To empty a benchtop bath without tipping it, liquid must run by gravity from a union under the tank to a port in the rear wall, leaving no pocket on the way. Positions are in mm from the cabinet's centreline (x), its front (y) and the bench (z): the union takes a 9.53 mm tube from below at (-25, 366), 17 deep with its stop at z 259.5, and the port has a 9.7 mm socket along y at x -88, z 55, open at y 424 and 8 deep. Between them stand the compressor's relay box, which fills x ±32 as far back as y 380 from z 113.5 to 169.5, and a cold suction line, 28 mm thick with its lagging, running back at x -62, z 160. The line stays full of water, glycol or silicone oil at up to 200 °C while the bath works; yearly need 2,000.

The two ends are offset by 63 mm sideways and 204 mm in height, and a relay box stands straight below the upper one. A single bent tube gets round it without joints. I use stainless steel 304, 9.53 x 0.75 mm, which suits the liquids and the heat and fits both union and socket. Its 8 mm bore runs through unbroken.

From the union the tube drops straight, so the fitting grips an unbent length. It then slopes back to y 402 and passes about 15 mm from the relay box. From there it slants down and to the left, about 7 mm clear of the suction line's lagging, and ends in a level run into the port. No part of it rises, so no liquid is trapped in a dip.

All bends have a 19 mm radius, twice the tube's diameter. After the last one 11 mm stays straight: 8 mm for the socket and 3 mm outside it for the weld.

The model, in FreeCAD:

```python
"""Drain line."""

import math

import FreeCAD as App
import Part
from FreeCAD import Vector

DEPTH = 451
INNER_D = 445
BASE_REAR = (DEPTH + INNER_D) / 2
DRAIN_X, DRAIN_Y, DRAIN_OUT, DRAIN_Z, UNION_Z, UNION_L, UNION_SOCKET = -25, 366, -88, 55, 265, 45, 17
TUBE = 9.53
TUBE_WALL = 0.75
TUBE_R = 19
SOCKET = 8
DRAIN_L = 24


def route(points, radius):
    points = [Vector(*p) for p in points]
    edges = []
    start = points[0]
    for before, corner, after in zip(points, points[1:], points[2:]):
        u = (before - corner).normalize()
        v = (after - corner).normalize()
        half = u.getAngle(v) / 2
        setback = radius / math.tan(half)
        middle = corner + (u + v).normalize() * (radius / math.sin(half) - radius)
        arc_start = corner + u * setback
        arc_end = corner + v * setback
        edges.append(Part.LineSegment(start, arc_start).toShape())
        edges.append(Part.Arc(arc_start, middle, arc_end).toShape())
        start = arc_end
    edges.append(Part.LineSegment(start, points[-1]).toShape())
    return Part.Wire(edges)


def drain_path():
    rear = DRAIN_Y + 36
    return route([(DRAIN_X, DRAIN_Y, UNION_Z - UNION_L / 2 + UNION_SOCKET), (DRAIN_X, DRAIN_Y, DRAIN_Z + 160), (DRAIN_X, rear, DRAIN_Z + 120),
                  (DRAIN_OUT, rear, DRAIN_Z), (DRAIN_OUT, BASE_REAR - DRAIN_L + SOCKET, DRAIN_Z)], TUBE_R)


def sweep_circle(path, radius):
    start = Vector(DRAIN_X, DRAIN_Y, UNION_Z - UNION_L / 2 + UNION_SOCKET)
    profile = Part.Wire(Part.Circle(start, Vector(0, 0, -1), radius).toShape())
    return path.makePipeShell([profile], True, False)


path = drain_path()
d = TUBE
wall = TUBE_WALL

result = sweep_circle(path, d / 2).cut(sweep_circle(path, d / 2 - wall))
Part.show(result)
```
